This is the corner post of a welded steel frame under an electron microscope, needed 240 times a year, four to a frame. Taking z from its lower end, a outward from the frame's opening and b back from the front face, in mm, a 50 × 50 head rail (b = 0 to 50, z = 595 to 645) and a sill rail 40 deep and 100 high (b = 0 to 40, z = 55 to 155) butt against the opening side, with a thin gusset under the head rail, two 50 × 50 side rails meet the back at a = 5 to 55, z = 55 to 105 and 595 to 645, and a plate underneath carries a levelling foot whose M16 stud rises 40 into the post. A sheet cover is held on the front by M4 screws at a = 11, z = 25 and 620, its side wall stands at a = 73.5, and on an uneven floor two posts may carry the estimated 515 kg, 2530 N each.

Strength does not set this section. A post 80 × 60 mm with 4 mm walls has about 1020 mm² left at a screw hole, and 2530/1020 is 2.5 MPa. The rails bring the load in from the side, so they bend the post as well. Even if all 2530 N hung at the frame's middle, 335 mm from the post's own middle along a and 310 mm along b, and the post took the whole moment, its section moduli of about 19,000 and 22,000 mm³ would give 45 and 36 MPa more, about 83 MPa in all against a yield of 235 MPa. What counts is room for the joints.

The 80 mm side takes the head and sill rails. The 60 mm side takes the 50 mm side rails with 5 mm left on either edge, where the tube's corners are rounded. The post is hollow because the foot's M16 stud has to rise inside it; a solid bar would need a deep bore.

S235 hollow section welds well and only has to be sawn to 645 mm. The cover's two M4 holes are tapped straight into the 4 mm wall, a thread as long as its diameter, since nobody could hold a nut inside a closed tube.

Both holes lie 25 mm from their end. Turned end for end, the same post therefore fits the opposite corner, and one part and one drilling jig serve all four.

The part in build123d (millimetres):

```python
"""Frame leg, lying along x about its middle: the lower end is at x = -322.5, a = y + 30, and b = 40 - z, so the front face is on top."""

from functools import cache
from build123d import *

CUT = Mode.SUBTRACT
TOP = Plane.XY
SIDE = Plane.YZ
tube_wall = 4
frame_x = 305
frame_top = 685
leg_w = 60
leg_d = 80
leg_low = 40
cover_screw_x, cover_screw_z = 316, (65, 660)
CENTRE = [(0, 0)]


def outline(points):
    """A polygon; a third number rounds that corner."""
    with BuildSketch() as sketch:
        Polygon(*[p[:2] for p in points], align=None)
        for x, y, r in (p for p in points if len(p) > 2 and p[2]):
            fillet(sketch.vertices().sort_by_distance((x, y, 0))[0], r)
    return sketch.sketch


def prism(shape, z0, z1, on=TOP, mode=Mode.ADD):
    sketch = outline(shape) if isinstance(shape, list) else shape
    extrude(on.offset(z0) * sketch, z1 - z0, dir=on.z_dir, mode=mode)


def pads(w, h, z0, z1, at=CENTRE, r=0, on=TOP, mode=Mode.ADD):
    with BuildSketch() as sketch:
        with Locations(*at):
            RectangleRounded(w, h, r) if r else Rectangle(w, h)
    prism(sketch.sketch, z0, z1, on, mode)


def boss(d, z0, z1, at=CENTRE, on=TOP, mode=Mode.ADD):
    with BuildSketch() as sketch:
        with Locations(*at):
            Circle(d / 2)
    prism(sketch.sketch, z0, z1, on, mode)


def drill(d, z0, z1, at=CENTRE, on=TOP):
    boss(d, z0, z1, at, on, CUT)


def box_tube(w, h, length):
    pads(w, h, -length / 2, length / 2, r=tube_wall + 1, on=SIDE)
    pads(w - 2 * tube_wall, h - 2 * tube_wall, -length / 2, length / 2, r=1, on=SIDE, mode=CUT)


@cache
def make_frame_leg():
    with BuildPart() as part:
        box_tube(leg_w, leg_d, frame_top - leg_low)
        middle = (frame_top + leg_low) / 2
        drill(4, 0, leg_d, [(z - middle, cover_screw_x - frame_x - leg_w / 2) for z in cover_screw_z])
    return part.part


result = make_frame_leg()
```
